- Carries a payment kiosk's electrics, printer and note unit as one removable assembly, fitted from the front.
- Datum: middle of the cabinet's underside; x across, z up. Depths are rearward from the plate's front.
- Two side rails behind it, welded to the cabinet's sides, 436 apart: M5 threads at x ±227, z 145 and 335.
- A lock keeper on the cabinet's floor, 27 to 60 in front of the plate, x -67 to 15, stands up to z 74.
- On its rear, M4: mains rail x -198 and 32, z 135; earth bar x 63 and 141, z 110; mains cover x -173 and -43, z 225, and x 55, z 149.
- Circuit boards, M3: 136 x 92 about x -138, z 290; 110 x 80 about x 4, z 290. Both need air.
- On its front, M4: note bracket x 38 and 210, z 312 and 354; cords x ±212, z 275, 25 N each.
- Printer shelf, on a level face at z 372: M4 at x -175 and -125, depths 15 and 31.
- The note unit (acceptor) rests on the same face, 96 wide about x 124. Its cash box is behind the plate, x 79 to 169, z 202 to 370.
- Leads pass at x -40, z 351.
- About 5 kg; 300 a year.

Everything hangs on one sheet, so it can be built and tested on the bench. I use 1.5 mm galvanised steel, laser-cut with two folds. It stays inside, so it needs no paint, and the bare zinc helps earthing.

The plate is 472 mm wide and runs from z 60 to 372. Its top folds back into a 40 mm ledge, which is the level face for the printer shelf. Its bottom folds forward by 14 mm. The folds stiffen both long edges. They are 432 mm wide, 2 mm a side less than the gap between the rails. The plate goes in 16 mm high, to pass 2 mm over the lock keeper, and is then let down; its ledge stays above the rails all the way.

All threads are pressed-in nuts or standoffs, since the rear can't be reached from the front once the plate is in. The four M5 holes at the rails are 6.5 mm. At 5.5 mm they would take up only 0.5 mm of error across the 454 mm between the threads, and welded rails can be 1 mm out. At 6.5 mm they take up 1.5 mm, and the 9.5 mm screw heads still cover them.

Behind the boards are openings of 120 x 76 and 60 x 64 mm for air. The sheet stays whole in front of the cash. A 25 mm hole takes a grommet for the leads.

The part in OpenSCAD (millimetres):

```openscad
// Equipment plate. Its front is at y = 0. The ledge along its top carries the printer shelf and supports the acceptor.

$fn = 96;
eps = 0.01;

T = 1.5;  // shells, doors and light brackets
CLEAR_5 = 5.5;  // clearance hole by thread
CLINCH_HOLE_3 = 4.2;  // seats of self-clinching nuts, and of M3 standoffs
CLINCH_HOLE_4 = 5.4;
TORSO_W = 530;
PRINTER_X = -150;
ACCEPTOR_X = 124;
TETHER_X = 212;
TETHER_Z = 275;
PLATE_W = 472;
PLATE_Y = -45;
PLATE_BOTTOM = 60;
PLATE_TOP = 372;
PLATE_LEDGE = 40;
PLATE_LIP = 14;
PLATE_SCREW_X = 227;
PLATE_SCREW_Z = [145, 335];
RAIL_SCATTER = 1;  // the threads on the two welded rails can be so far out; their holes are so much wider
SIDE_RAIL_W = 45.5;
DIN_X = -83;
DIN_Z = 135;
DIN_SCREW_X = 115;
MAINS_Z = 139;
MAINS_SCREWS = [[-90, 86], [40, 86], [138, 10]];
EARTH_X = 102;
EARTH_Z = 110;
EARTH_SCREW_X = 39;
BOARD_Z = 290;
MAIN_X = -138;
MAIN_HOLES = [for (x = [-68, 68], y = [-46, 46]) [x, y]];
IO_X = 4;
IO_HOLES = [for (x = [-55, 55], y = [-40, 40]) [x, y]];
GROMMET_X = -40;
GROMMET_Z = 351;
GROMMET_HOLE = 25;
AIR_WINDOWS = [[MAIN_X, [120, 76]], [IO_X - 12, [60, 64]]];  // behind the boards; the plate is whole in front of the cash
SHELF_SCREWS = [for (x = [-25, 25], y = [-30, -14]) [x, y]];
CASH_SCREWS = [for (x = [-86, 86], z = [312, 354]) [x, z]];

function arc(centre, r, from, to, steps = 24) =
    [for (i = [0:steps]) let (a = from + (to - from) * i / steps) centre + r * [cos(a), sin(a)]];

// Section of an edge flange: its sharp outer corner is at the origin, the flange runs along +x and the sheet comes from -y.
module fold(length) {
    centre = [2 * T, -2 * T];
    polygon(concat(
        [[0, -4 * T]],
        arc(centre, 2 * T, 180, 90),
        [[length, 0], [length, -T]],
        arc(centre, T, 90, 180),
        [[T, -4 * T]]
    ));
}

module rounded_rectangle(size, r) {
    offset(r = r) square([size[0] - 2 * r, size[1] - 2 * r], center = true);
}

// Stands a drawing up at the front: its x is x, its y is z.
module facing() {
    rotate([90, 0, 0]) children();
}

// Round holes through a sheet that lies on either side of the plane.
module holes(d, places) {
    linear_extrude(2 * (T + eps), center = true)
        for (p = places) translate(p) circle(d = d);
}

// Rectangular opening with rounded corners.
module window(size, place, r) {
    linear_extrude(2 * (T + eps), center = true)
        translate(place) rounded_rectangle(size, r);
}

BOARD_POSTS = concat(
    [for (p = MAIN_HOLES) [MAIN_X - p[0], BOARD_Z + p[1]]],
    [for (p = IO_HOLES) [IO_X - p[0], BOARD_Z + p[1]]]
);
DIN_SCREWS = [for (x = [-DIN_SCREW_X, DIN_SCREW_X]) [DIN_X + x, DIN_Z]];
PLATE_SCREWS = [for (x = [-PLATE_SCREW_X, PLATE_SCREW_X], z = PLATE_SCREW_Z) [x, z]];
EARTH_SCREWS = [for (x = [-EARTH_SCREW_X, EARTH_SCREW_X]) [EARTH_X + x, EARTH_Z]];
MAINS_NUTS = [for (p = MAINS_SCREWS) [DIN_X + p[0], MAINS_Z + p[1]]];
BRACKET_SCREWS = [for (p = CASH_SCREWS) [ACCEPTOR_X + p[0], p[1]]];
TETHER_SCREWS = [for (x = [-TETHER_X, TETHER_X]) [x, TETHER_Z]];

ledge = 2 * (TORSO_W / 2 - T - SIDE_RAIL_W - 2);

difference() {
    union() {
        translate([0, T, (PLATE_BOTTOM + PLATE_TOP) / 2])
            facing()
                linear_extrude(T)
                    rounded_rectangle([PLATE_W, PLATE_TOP - PLATE_BOTTOM - 4 * T], 3);

        // ledge to the back, lip to the front
        rotate([90, 0, 90])
            linear_extrude(ledge, center = true) {
                translate([0, PLATE_TOP]) fold(PLATE_LEDGE);
                translate([T, PLATE_BOTTOM]) rotate(180) fold(PLATE_LIP);
            }
    }

    facing() {
        holes(CLEAR_5 + RAIL_SCATTER, PLATE_SCREWS);
        holes(CLINCH_HOLE_3, BOARD_POSTS);
        holes(CLINCH_HOLE_4, concat(DIN_SCREWS, EARTH_SCREWS, MAINS_NUTS, BRACKET_SCREWS, TETHER_SCREWS));
        for (w = AIR_WINDOWS) window(w[1], [w[0], BOARD_Z], 10);
        holes(GROMMET_HOLE, [[GROMMET_X, GROMMET_Z]]);
    }

    translate([PRINTER_X, -PLATE_Y, PLATE_TOP]) holes(CLINCH_HOLE_4, SHELF_SCREWS);
}
```
